On a sectioned drum motor for training rooms and fairs, the terminal box's cover stands off the box so that people can see the terminal board. Four of these posts carry it, one round each cover screw. Each stands on a flat boss, 16 mm wide and level with the box's rim, that has an M6 thread 16 mm deep. At its other end it passes through an 11.5 mm hole in the cover's gasket and bears on the floor of the gasket's recess, 1.6 mm inside the cover's edge. The screws are M6 x 70, with 4.4 mm of cover under their heads. The view needs at least 50 mm between rim and cover, which weighs 1.1 kg. Reckoned on the run of 600 motors this is 2,400 a year, but only the exhibit uses them.

The screw does the holding, so the post is a plain tube that sets a distance. It is turned and drilled from bar, parted off and faced to length. That needs no special tool, whether four are made or 2,400. Stainless steel 304 stays bright on display without paint.

The length is 52 mm. Less the 1.6 mm that enters the cover, this leaves 50.4 mm between rim and cover. It also suits the screw: 70 - 4.4 - 52 = 13.6 mm of thread enters the box, more than twice the screw's diameter, and does not reach the end of the 16 mm thread.

The outside is 11 mm, which passes the gasket's 11.5 mm hole and stands wholly on the 16 mm boss. The bore is 6.6 mm, a normal clearance for M6, and leaves a wall of 2.2 mm. Both ends have 0.3 mm chamfers and are otherwise flat, so the cover sits square.

The part in build123d (millimetres):

```python
"""Cover post."""

from build123d import *

CLEAR = {5: 5.5, 6: 6.6, 8: 9, 10: 11}  # ISO 273 medium
POST_D = 11
POST_L = 52


def outline(*corners, plane=Plane.XZ, zero=0):
    """A closed outline through (r, z) corners, with z counted from zero. A third number rounds the corner, or chamfers it if negative."""
    with BuildSketch(plane) as sketch:
        with BuildLine():
            Polyline(*[(c[0], c[1] - zero) for c in corners], close=True)
        make_face()
        for r, z, size in (c for c in corners if len(c) == 3):
            corner = sketch.vertices().sort_by_distance((r, z - zero, 0))[0]
            fillet(corner, size) if size > 0 else chamfer(corner, -size)
    return sketch.sketch


def ring_section(bore, outside, width, edge=0):
    return outline(*[(d / 2, z, -edge) if edge else (d / 2, z) for d, z in ((bore, 0), (outside, 0), (outside, width), (bore, width))])


def ring(*sizes):
    with BuildPart() as piece:
        revolve(ring_section(*sizes), Axis.Z)
    return piece.part


POST = (CLEAR[6], POST_D, POST_L, 0.3)

result = ring(*POST)
```
